- Lower end of the housing round a pool cleaner's pulsing rubber tube; also the lower pivot on which the housing turns.
- Datum: its lower end face, distances up the axis.
- Pivot: a fixed sleeve of 47.0 mm bore from 1.5 to 12. Side force 10 N.
- Rubber tube: a 45 mm flange presses on the end face with about 20 N. Three ribs of 42.9 mm, at 2 to 10, must be squeezed about 0.8 mm on the radius. Higher up, the tube is up to 47 mm wide.
- Upper housing: a spigot from 55 to 72, of 53.6 mm diameter up to 61 and 54.3 mm from 63. It carries an O-ring of 1.5 mm cord on a 51.5 mm floor near 58, and eight barbs, 3.4 wide and 0.7 high, in two opposite groups; they catch at 67.
- The whole must pass a 57.5 mm opening.
- 12 kPa suction inside; chlorinated water.
- Yearly need: 100,000.

The bore is narrow at the pivot and wide at the spigot, so making this end as a separate piece lets its core leave through the wide end. PP is injection moulded: it withstands pool chemicals and gives enough to snap.

The outside is 46.4 mm at the pivot, 0.3 mm clear of the sleeve all round, and swells to 57 mm, which still passes the 57.5 mm opening. The bore starts at 41.2 mm, where it squeezes the rubber ribs, then widens in a smooth curve to about 51 mm to leave the tube room to beat.

At the top a socket takes the spigot. Its bore is 53.8 mm at the O-ring, which leaves 1.15 mm for the 1.5 mm cord: 23% squeeze. Farther up it is 54.5 mm, so the ring passes the windows untouched. Eight windows, 4 mm wide, catch the barbs with 0.25 mm of play. They lie outside the O-ring, so they don't leak into the chamber.

CAD program (CadQuery, mm):

```python
"""Chamber nose. z runs up its axis; the lower end face, from which the brief measures, lies at z = 29."""

import cadquery as cq

CATCH_PLAY = 0.25
NOSE_S = 29
NOSE_R = 23.2
JOINT_S = (84, 101)
SOCKET_BORE = (26.9, 27.25)  # r in the nose at the O-ring, and at the windows, which the ring passes untouched
BARB_S, BARBS, BARB_W = 95, (-10.5, -3.5, 3.5, 10.5), 3.4


def make_chamber_nose():
    (s0, s1), (seal, socket) = JOINT_S, SOCKET_BORE
    nose = (
        cq.Workplane("XZ")
        .polyline([(25.7, 78), (25.8, s0), (seal - 0.02, s0), (seal + 0.03, s0 + 5.5), (socket, s0 + 7.5), (socket + 0.08, s1 - 1), (socket + 0.4, s1), (28.5, s1), (28.5, 77)])
        .spline([(28.5, 77), (NOSE_R, 49)], tangents=[(0, -1), (0, -1)])
        .polyline([(NOSE_R, 49), (NOSE_R, NOSE_S + 1), (22.5, NOSE_S), (20.6, NOSE_S), (20.9, 50)])
        .spline([(20.9, 50), (25.7, 78)], tangents=[(0.02, 1), (0.02, 1)])
        .close()
        .revolve(360, (0, 0, 0), (0, 1, 0))
    )
    windows = (
        cq.Workplane("XY", origin=(0, 0, BARB_S - 2.6))
        .pushPoints([(x, 0) for x in BARBS])
        .rect(BARB_W + 2 * 0.3, 60)
        .extrude(2.6 + 1 + CATCH_PLAY)
    )
    return nose.cut(windows)


result = make_chamber_nose()
```
